We need the spring contact that earths a drive tray to the bay's steel faces above and below. It sits on the rear of the tray's front plate. Datum: on that rear face, at the middle of the tray's width and height; x right as seen from the front, y rearward, z up.

The plate's flanges run forward with outer faces at z ±7.6 and an outside bend radius of 1.45 mm. The bay's faces lie anywhere from z ±8.3 to ±8.7 and slide rearward-to-forward over the contacts, 500 times. Slots in both flanges, y -7.5 to -6.2, can take contact tips up to 3.3 mm wide at x -21.3 to 11.7 in steps of 6.6, and at 19.8 and 27.9.

Plastic heads will clamp the piece round a 2.4 mm post at x -26.1, z 0, and two lugs, 3.1 by 0.9 mm, at x 15.9, z ±6.05. Keep the plate's air holes open: two rows, z ±0.45 to ±5.15, with three columns over x -23.9 to -10.8, two over -9.2 to 0.6 and two over 2.2 to 12, 0.9 mm apart. Yearly need: 500,000.

A contact about 4.1 mm long must give up to 0.73 mm without taking a set, which calls for very thin, hard sheet. I use stainless 301, 0.05 mm thick, from a progressive die. As a plain cantilever it sees 1.5 x 193,000 x 0.05 x 0.5 / 4.1² = 430 MPa at 0.5 mm of travel. But the tip lands on the slot's edge within the first 0.2 mm, and from there the stress climbs faster, to an estimated 800 MPa at 0.8 mm, which needs testing.

There are eight fingers on each face, 3.3 mm wide. Each rises straight to z 6.9 before it turns, to stay clear of the flange's bend, then arches to a crown at z 9.03. The tip dips into its slot, so nothing can catch it from the front. The flat web repeats the plate's air holes, has a hole for the post and is notched for the lugs.

The model, in CadQuery:

```python
"""Finger strip. The plate's rear face, the brief's datum, lies at y 17.2 here."""

import math

import cadquery as cq

T, R = 0.8, 0.65                            # the tray's plate: thickness, inside bend radius
BEND = R + T
HALF = 7.6
PLATE_Y = 16.4
FLAT_Z = HALF - BEND
VENT_H, VENT_WEB, VENT_R, VENT_COLUMNS = 4.7, 0.9, 0.5, (3, 2, 2)   # air holes: two rows in each group; DUCTS gives the groups' ends in x
NOTCH_X = (14.2, 17.6)
NOTCH_Z = 5.4
POST, POST_HOLE = (-26.1, 0), 2.6                                   # takes the plastic post
STRIP_T, FINGER_W = 0.05, 3.3
FINGERS = [-21.3 + 6.6 * i for i in range(6)] + [19.8, 27.9]
FINGER_Z = 6.9                                  # it rises so far before it turns, and so stands clear of the flange's bend
FINGER = ((1.2, 72, 2.7), (2.2, 63, 1.5))       # each bend's radius and angle, and the straight after it
DUCTS = ((-23.9, -10.8), (-9.2, 0.6), (2.2, 12))

STRIP_X, WEB_Z = (POST[0] - POST_HOLE, FINGERS[-1] + FINGER_W / 2 + 0.6), FLAT_Z - 0.1
HALF_WEB = [(STRIP_X[0], WEB_Z, 0.4), (NOTCH_X[0], WEB_Z, 0.2), (NOTCH_X[0], NOTCH_Z, 0.4),
            (NOTCH_X[1], NOTCH_Z, 0.4), (NOTCH_X[1], WEB_Z, 0.2), (STRIP_X[1], WEB_Z, 0.4)]
WEB = [*HALF_WEB, *[(x, -z, r) for x, z, r in HALF_WEB[::-1]]]


def polar(centre, radius, angle):
    """The point at an angle in degrees on a circle."""
    a = math.radians(angle)
    return centre[0] + radius * math.cos(a), centre[1] + radius * math.sin(a)


# start, middle and end of each bend, on the finger's two faces
inner, outer = [], []
end, turned = (PLATE_Y + T, FINGER_Z), 0
for radius, angle, straight in FINGER:
    centre = polar(end, -radius, turned)
    stops = (turned, turned + angle / 2, turned + angle)
    inner.append([polar(centre, radius, a) for a in stops])
    outer.append([polar(centre, radius + STRIP_T, a) for a in stops])
    turned += angle
    end = polar(inner[-1][2], straight, turned + 90)

profile = cq.Workplane("YZ").moveTo(PLATE_Y + T, WEB_Z)
for first, middle, last in inner:
    profile = profile.lineTo(*first).threePointArc(middle, last)
profile = profile.lineTo(*end).lineTo(*polar(end, STRIP_T, turned))
for first, middle, last in reversed(outer):
    profile = profile.lineTo(*last).threePointArc(middle, first)
finger = profile.lineTo(PLATE_Y + T + STRIP_T, WEB_Z).close().extrude(FINGER_W / 2, both=True)

strip = (cq.Workplane("XZ", origin=(0, PLATE_Y + T, 0))
         .polyline([(x, z) for x, z, r in WEB]).close().extrude(-STRIP_T))
for x, z, r in WEB:
    corner = cq.selectors.NearestToPointSelector((x, PLATE_Y + T + STRIP_T / 2, z))
    strip = strip.edges("|Y").edges(corner).fillet(r)

for (x0, x1), n in zip(DUCTS, VENT_COLUMNS):
    pitch = (x1 - x0 + VENT_WEB) / n
    vents = (cq.Workplane("XZ", origin=((x0 + x1) / 2, PLATE_Y + T, 0))
             .rarray(pitch, VENT_H + VENT_WEB, n, 2)
             .rect(pitch - VENT_WEB, VENT_H)
             .extrude(-STRIP_T)
             .edges("|Y").fillet(VENT_R))
    strip = strip.cut(vents)

strip = strip.cut(cq.Workplane("XZ", origin=(0, PLATE_Y + T, 0))
                  .moveTo(*POST).circle(POST_HOLE / 2).extrude(-STRIP_T))

for x in FINGERS:
    placed = finger.translate((x, 0, 0))
    strip = strip.union(placed).union(placed.mirror("XY"))

result = strip
```
